Four hundred times a year we need the piece that joins a strain-wave gear's flexible cup to the output bearing of a robot's tool axis. Taking the top face of the bearing's inner ring as zero, the ring has a 35 mm bore and eight M4 threads on a 45 mm circle; the cup's boss, 40 mm across with a 20 mm bore and eight 6.6 mm holes on a 30 mm circle, stands 14.2 mm above it, and the cup's thin floor round the boss flexes as it runs. The joint passes 98 N m at peak in both directions without slipping, in grease, inside a fixed 66 mm bore.

All the torque goes through friction under screws on small circles, so the hub is steel, turned from C45. Eight M6 at 10 kN hold the cup to 8 × 10,000 × 0.15 × 0.015 = 180 N m. Eight M4 at 6 kN hold the bearing to 8 × 6,000 × 0.15 × 0.0225 = 162 N m. The 0.15 is for clean, dry steel, so both of the hub's joints must be degreased before they are bolted, and the gear's grease goes in afterwards. With a film of grease between the faces, at 0.08, they would hold only 96 and 86 N m, and slip at the peak.

The two circles are only 7.5 mm apart in radius, so I turn one by 22.5° against the other. The M4 heads sink into 8 mm counterbores that leave 4 mm of metal beneath. The M6 threads are blind, and their drilled points end just inside the lower pilot.

A 35 mm pilot, 4 mm long, centres the hub in the bearing, and a 20 mm one, 3 mm long, centres the cup. Both are cut in one chucking to 0.02 mm. The body is 56 mm across, just enough to enclose the counterbores. It stops 1.5 mm below the 40 mm land, so the cup's floor can flex without rubbing.

The part in FreeCAD (millimetres):

```python
"""Output hub."""

import math
import FreeCAD as App
import Part
from FreeCAD import Vector

LEAD_IN = 0.5
CLOSE_PLAY = 0.01  # off the pilots that centre the strain wave gear, in H6 bores
PITCH = {3: 0.5, 4: 0.7, 5: 0.8, 6: 1, 8: 1.25, 10: 1.5, 12: 1.75}
CLEAR = {3: 3.4, 4: 4.5, 5: 5.5, 6: 6.6, 8: 9, 10: 11, 12: 13.5}


def polar(r, angle):
    return Vector(r * math.cos(math.radians(angle)), r * math.sin(math.radians(angle)), 0)


def circle_of(pcd, count, start=0):
    return [polar(pcd / 2, start + 360 * k / count) for k in range(count)]


WRIST_BOTTOM = -86
GEAR_RINGS = [(130, 21), (126, 9)]  # the gear housing's steps: diameter, height
SPLINE_SEAT = 2
SW_W = 10
SW_L = 37
SW_BOSS = 40
SW_BORE = 20
SW_BPCD = 30
SW_P = 5.2
CR_D = 35
CR_PCI = 45
CR_INNER_SCREWS = circle_of(CR_PCI, 8, 22.5)
CUP_SCREWS = circle_of(SW_BPCD, 8)
CUP_SCREW = 6
GEAR_HOUSING_H = sum(h for _, h in GEAR_RINGS)
BEARING_SUNK = 4
HUB_D = 56
SPLINE_Z = WRIST_BOTTOM + SPLINE_SEAT
CUP_Z = SPLINE_Z + SW_P + SW_W - SW_L
BEARING_TOP = WRIST_BOTTOM - GEAR_HOUSING_H - BEARING_SUNK
HUB_H = CUP_Z - BEARING_TOP


def turned(*points):
    """A half section (radius, z), revolved."""
    corners = [Vector(r, 0, z) for r, z in points]
    face = Part.Face(Part.makePolygon(corners + corners[:1]))
    return face.revolve(Vector(0, 0, 0), Vector(0, 0, 1), 360)


def output_hole():
    """A through hole with a counterbore that leaves 4 mm under the screw head."""
    hole = Part.makeCylinder(CLEAR[4] / 2, HUB_H + 1, Vector(0, 0, -1))
    sink = Part.makeCylinder(8 / 2, HUB_H - 4 + 1, Vector(0, 0, 4))
    return hole.fuse(sink)


def output_tap():
    """A blind tapped hole, with the drill's full diameter three pitches deeper."""
    depth = 10.5
    pitch = PITCH[CUP_SCREW]
    core = round(CUP_SCREW - pitch + 0.01, 1) / 2
    drilled_depth = depth + 3 * pitch
    point = core / math.tan(math.radians(140) / 2)
    thread = Part.makeCylinder(CUP_SCREW / 2, depth + 1, Vector(0, 0, HUB_H - depth))
    drilled = Part.makeCylinder(core, drilled_depth - depth, Vector(0, 0, HUB_H - drilled_depth))
    tip = Part.makeCone(0, core, point, Vector(0, 0, HUB_H - drilled_depth - point))
    return thread.multiFuse([drilled, tip])


def output_hub_section():
    low, up, c = (CR_D - CLOSE_PLAY) / 2, (SW_BORE - CLOSE_PLAY) / 2, LEAD_IN
    return [(0, -4), (low - c, -4), (low, c - 4), (low, 0), (HUB_D / 2, 0), (HUB_D / 2, HUB_H - 1.5), (SW_BOSS / 2, HUB_H - 1.5), (SW_BOSS / 2, HUB_H), (up, HUB_H), (up, HUB_H + 3 - c), (up - c, HUB_H + 3), (0, HUB_H + 3)]


hub = turned(*output_hub_section())
hole, tap = output_hole(), output_tap()
hub = hub.cut([hole.translated(p) for p in CR_INNER_SCREWS] + [tap.translated(p) for p in CUP_SCREWS])

result = hub.removeSplitter()
Part.show(result)
```
